A pool cleaner's pulsing rubber tube sits in a carrier that the owner pulls out of the body by hand. All distances run down from the seat at the top of the body's bore, a shoulder with a 46.8 mm opening through which the suction comes: the bore is 52.5 mm at the seat and widens evenly to 61.3 mm at 229 mm, with a keyway 1 mm deep and at least 3.2 mm wide on each side, from the mouth up to 195 mm. The mouth slants at 45 degrees, crosses the keyways at 212 mm and opens into the wider foot. There, in line with the keyways, soft rests push up at 229 mm, from 33 mm off the axis outward, and an ear 21 mm wide has room to 40 mm. Inside go a round plate (54 mm, 3 mm thick, upper face at 170 mm) with two latches, 11 mm wide at the plate and 8.8 mm where they catch, at 190 mm, a rubber tube up to 44 mm across, and a 28 mm pipe that leaves through the top. Suction of 0.3 bar must reach the room round the rubber but not leak past the carrier, and water enters from below; 20,000 a year.

Suction presses the cartridge on to its seat with about 77 N (0.3 bar on the 57.2 mm bore at the seal). That is little for a polypropylene tube whose wall is thinnest, at 1.6 mm, under the seal's groove. It is injection moulded, with a core that draws out between the legs and two slides for the outside.

The outside follows the bore's taper with 0.2 mm of clearance, so it comes free after a short pull. An O-ring of 54 x 2 mm sits in a groove 122 mm below the seat, where the bore squeezes it by a fifth.

Below the carrier's own mouth, at 178 mm, only two legs remain, 21 mm wide, so water flows in between them. Each has a 3 mm key, an 11 mm window for a latch and a fingertip, and an ear to pull on, which also meets the soft rest. A 1.3 mm ledge stops the plate. Six 5 mm vents in the roof let the suction in round the rubber.

The part in build123d (millimetres):

```python
"""Cartridge: the carrier of the rubber tube. Heights run up from its own mouth, 178 mm below the seat; stations (_S) run up from 206 mm below the seat."""

from build123d import *

RUN = 0.3  # play a side round the pipe, in water and sand
BODY_D, BODY_TOP_D, BODY_WALL = 66, 58, 2.8
SHOULDER_S = 209
CART_S, CART_L, CART_BORE, CART_WALL, CART_LEDGE = 28, 178, 54.4, 2, 1.3
LEG_L, LEG_W, EAR_R, EAR_T = 51, 21, 39.5, 2.5  # two legs reach down into the foot, each with an ear to pull on
KEY_W, KEY_H, KEY_S = 3, 1, 9  # a rib on each leg runs in a keyway of the body, up to this station
VENTS, VENT_D = 6, 5
ORING_BORE, ORING_CORD, ORING_AT = 54, 2, 56  # it clears the body's mouth, and the bore's taper squeezes it by a fifth
INLET_T = 3
LATCH_AT = 17
LATCH_WINDOW = 11  # a fingertip presses through it
INNER_D = 28
DIA_S = CART_S + 2
INLET_S = DIA_S + INLET_T
UP = (Align.CENTER, Align.CENTER, Align.MIN)


def body_r(s):
    """The body's outer radius at a station."""
    return (BODY_D + (BODY_TOP_D - BODY_D) * s / SHOULDER_S) / 2


def bore_r(s):
    return body_r(s) - BODY_WALL


def outline(points, plane=Plane.XZ):
    """A sketch of one polygon; on XZ its points are (radius, height)."""
    with BuildSketch(plane) as sketch:
        with BuildLine():
            Polyline(*points, close=True)
        make_face()
    return sketch.sketch


def mirrored(half):
    """A symmetric outline from its right half."""
    return [*half, *[(-u, v) for u, v in reversed(half) if u]]


def cartridge_bore():
    """The cartridge's inside as (radius, height), from the ends of its legs: the inlet plate seats on a ledge."""
    mouth, roof, top = CART_BORE / 2, CART_L - CART_WALL, bore_r(CART_S + CART_L) - 0.2 - CART_WALL
    ledge = INLET_S + INLET_T - CART_S
    return [(bore_r(CART_S - LEG_L) - 0.2 - CART_WALL, -LEG_L), (mouth + 0.4, 0), (mouth + 0.1, 0.6), (mouth, ledge), (mouth - CART_LEDGE, ledge),
            (top, roof - 1), (top - 1, roof)]


out = lambda z: (bore_r(CART_S + z) - 0.2, z)
groove, wide = ORING_BORE / 2, ORING_CORD * 1.4
with BuildPart() as cartridge:
    revolve(outline([(EAR_R, -LEG_L), (EAR_R, EAR_T - LEG_L - 0.3), (out(-LEG_L)[0] + 1, EAR_T - LEG_L), out(EAR_T - LEG_L + 1),
                     out(ORING_AT - wide / 2), (groove, ORING_AT - wide / 2), (groove, ORING_AT + wide / 2),
                     out(ORING_AT + wide / 2), out(CART_L - 0.4), (out(CART_L)[0] - 0.3, CART_L), (INNER_D / 2 + RUN, CART_L),
                     (INNER_D / 2 + RUN, CART_L - CART_WALL + 0.4), (INNER_D / 2 + RUN + 0.4, CART_L - CART_WALL), *reversed(cartridge_bore())]), Axis.Z)
    # Below the mouth only the two legs are left, each with its key
    for side in (-1, 1):
        with BuildSketch(Plane.XY.offset(-LEG_L)):
            Polygon(*[(side * x, side * y) for x, y in mirrored([(0, LEG_W / 2 + 1), (EAR_R, LEG_W / 2), (EAR_R, EAR_R)])], align=None)
        extrude(amount=LEG_L, mode=Mode.SUBTRACT)
    with BuildPart(mode=Mode.PRIVATE) as key:
        (r0, z0), (r1, z1) = out(1 - LEG_L), out(KEY_S - CART_S)
        extrude(outline([(r0 - 1, z0), (r0 + KEY_H, z0), (r1 + KEY_H, z1 - 2), (r1 - 1, z1 + 2)]), KEY_W / 2, both=True)
    with PolarLocations(0, 2):
        add(key.part)
    # A window in each leg, for the inlet plate's latch
    with Locations((0, 0, INLET_S - CART_S - LATCH_AT - 0.2)):
        Box(2 * EAR_R, LATCH_WINDOW, LATCH_WINDOW, align=UP, mode=Mode.SUBTRACT)
    # Vents: the hose's suction reaches the room round the diaphragm
    with Locations((0, 0, CART_L - CART_WALL)):
        with PolarLocations(INNER_D / 2 + 2 + VENT_D / 2, VENTS):
            Cylinder(VENT_D / 2, CART_WALL, align=UP, mode=Mode.SUBTRACT)

result = cartridge.part
```
